In a robot mower this stand carries the drive and arms that raise the cutting deck. Datum: the lead screw's axis at the floor bosses' tops; x rearward, z up, mm.

- Floor bosses for 3.5 mm screws: (-48, ±28), (10, ±28).
- Gearmotor, hung with its flat top at z 24: M3 threads at (9, ±9), (-24, ±9). It is 32 wide, and reaches 25 down, forward to x -71 and back to x 15. The 8 mm screw rises from it.
- Two parallel arms turn on 6 mm pins along y, at x -44.7, z 51 and 77. The arms' inner faces are at y ±16.5.
- A 6 mm guide pin stands upright at x 19. Its head stops the carriage at the highest cut.
- At the lowest cut the nut's flange, 26 across, stops at z 30, and the carriage above it at z 34.
- Load: the drive's 120 N peak. The carriage passes it to the deck at x 38, 42 mm off the deck's middle.
- Dry, inside the body. 20,000 a year.

A jammed deck turns the drive's push into a couple on the arms: 120 N x 42 / 26 = 194 N, pulling one pin and pushing the other. At the lower pin's hole that bends the two cheeks with about 11 MPa. The guide pin's boss is worse off: the carriage pushes the deck 38 mm behind the screw, which tilts it on the pin with up to 120 N x 38 mm = 4560 N mm. At the boss's foot, 10.7 mm across, that makes about 41 MPa. Glass-filled nylon bears some 100 MPa even when moist, so it is strong enough. One moulding in PA6-GF30 then holds pins, motor and guide in line without adjustment.

The body is a box open at the bottom, with 3 mm walls. The motor hangs inside under the roof, which keeps the stand low. Four feet take the floor screws.

Two cheeks, 4.2 mm thick at the foot, rise from the roof just inside the arms, with 0.7 to 0.9 mm of play a side at the pins, and a cross rib ties them. Their pin holes are moulded at 5.6 mm and reamed to 6.1 mm together, so the arms stay parallel.

Round the lead screw a boss rises to z 30 as the nut's stop. A second boss, to z 34, grips the guide pin over 8.5 mm in a 5.94 mm hole. At the highest cut the drive can pull at the pin with 120 N, which is under 1 MPa of shear over that grip.

CAD program (CadQuery, mm):

```python
"""Lift tower, drawn in the mower's coordinates: the brief's datum lies at x 258, y 0, z 122."""

import math
import cadquery as cq

WALL = 3
RIB_DRAFT = 0.6
DRAFT = 1
CLEAR = 3.9
CUT_Z = 35
CUT_RANGE = (25, 75)
ARM_LENGTH, PIN_D, PIN_PITCH, DECK_PIN = 84, 6, 26, (296, 158)
ARM_RISE = sum(CUT_RANGE) / 2 - CUT_Z
TOWER_PIN = (DECK_PIN[0] - math.sqrt(ARM_LENGTH**2 - ARM_RISE**2), DECK_PIN[1] + ARM_RISE)
CHEEK_Y = 14
PIN_BORE = PIN_D + 0.1
TOWER_FOOT_Z, TOWER_TOP, TOWER_SCREWS = 122, 149, [(210, 28), (268, 28)]
LEAD_X = 258
GUIDE_X = 277
GUIDE_STOP_Z = 156
NUT_FLANGE = 4
GUIDE_FOOT_Z = TOWER_TOP - 1.5
LIFT_MOTOR_SCREWS = [(LEAD_X + 9, 9), (LEAD_X - 24, 9)]
CORNER = 4


def lean(height, angle=DRAFT):
    return abs(height) * math.tan(math.radians(angle))


def both(points):
    """Each (x, y) on the right and on the left flank."""
    return [(x, side * y) for x, y in points for side in (1, -1)]


def level(z):
    return cq.Workplane("XY", origin=(0, 0, z))


def holes(points, z0, z1, d):
    return level(z0).pushPoints(points).circle(d / 2).extrude(z1 - z0)


def boss(x, y, root, tip, d, draft=RIB_DRAFT):
    """A round boss, d across at its tip."""
    return level(root).center(x, y).circle(d / 2 + lean(tip - root, draft)).extrude(tip - root, taper=draft)


x, z = TOWER_PIN
top = z + PIN_PITCH + 7
root = TOWER_TOP - 1
body = [(182, 21), (274, 21), (283, 12), (283, -12), (274, -21), (182, -21)]

# Drafted shell with its screw feet, open below
shell = (
    level(TOWER_FOOT_Z)
    .polyline(body).close()
    .offset2D(-CORNER).offset2D(CORNER)
    .extrude(TOWER_TOP - TOWER_FOOT_Z, taper=DRAFT)
)
feet = (
    level(TOWER_FOOT_Z)
    .pushPoints([(u, v * 0.9) for u, v in both(TOWER_SCREWS)])
    .rect(12, 17)
    .extrude(WALL)
    .edges("|Z").fillet(3)
)
cavity = (
    level(TOWER_FOOT_Z - 1)
    .polyline(body).close()
    .offset2D(-CORNER).offset2D(CORNER - WALL)
    .extrude(TOWER_TOP - WALL - TOWER_FOOT_Z + 1, taper=DRAFT)
)

# Two drafted plates for the pair of lift pins
profile = (
    cq.Workplane("XZ")
    .polyline([(199, root), (x - 7, top), (x + 7, top), (x + 9, root)]).close()
    .extrude(CHEEK_Y + 9, both=True)
    .edges("|Y and >Z").fillet(6)
)
cheeks = (
    level(root)
    .pushPoints(both([(x, CHEEK_Y)]))
    .rect(60, 4.2)
    .extrude(top - root, taper=RIB_DRAFT)
    .intersect(profile)
)

# Drafted rib between the cheeks, 2.4 thick at its tip
rib_height = z + 6 - root
rib_grow = 2 * lean(rib_height, RIB_DRAFT)
rib = (
    level(root)
    .center(x - 9, 0)
    .rect(2.4 + rib_grow, 2 * CHEEK_Y + rib_grow)
    .extrude(rib_height, taper=RIB_DRAFT)
)

pin_holes = (
    cq.Workplane("XZ")
    .pushPoints([(x, z), (x, z + PIN_PITCH)])
    .circle(PIN_BORE / 2)
    .extrude(30, both=True)
)

result = (
    shell
    .union(feet)
    .cut(cavity)
    .union(cheeks)
    .union(rib)
    .union(boss(GUIDE_X, 0, root, GUIDE_STOP_Z, 10.6))
    .union(boss(LEAD_X, 0, root, GUIDE_STOP_Z - NUT_FLANGE, 15.4))
    .cut(pin_holes)
    .cut(holes([(LEAD_X, 0)], 140, 160, 12))
    .cut(holes([(GUIDE_X, 0)], GUIDE_FOOT_Z, 160, PIN_D - 0.06))
    .cut(holes(both(LIFT_MOTOR_SCREWS), 140, 150, 3.3))
    .cut(holes(both(TOWER_SCREWS), 120, 130, CLEAR))
)
```
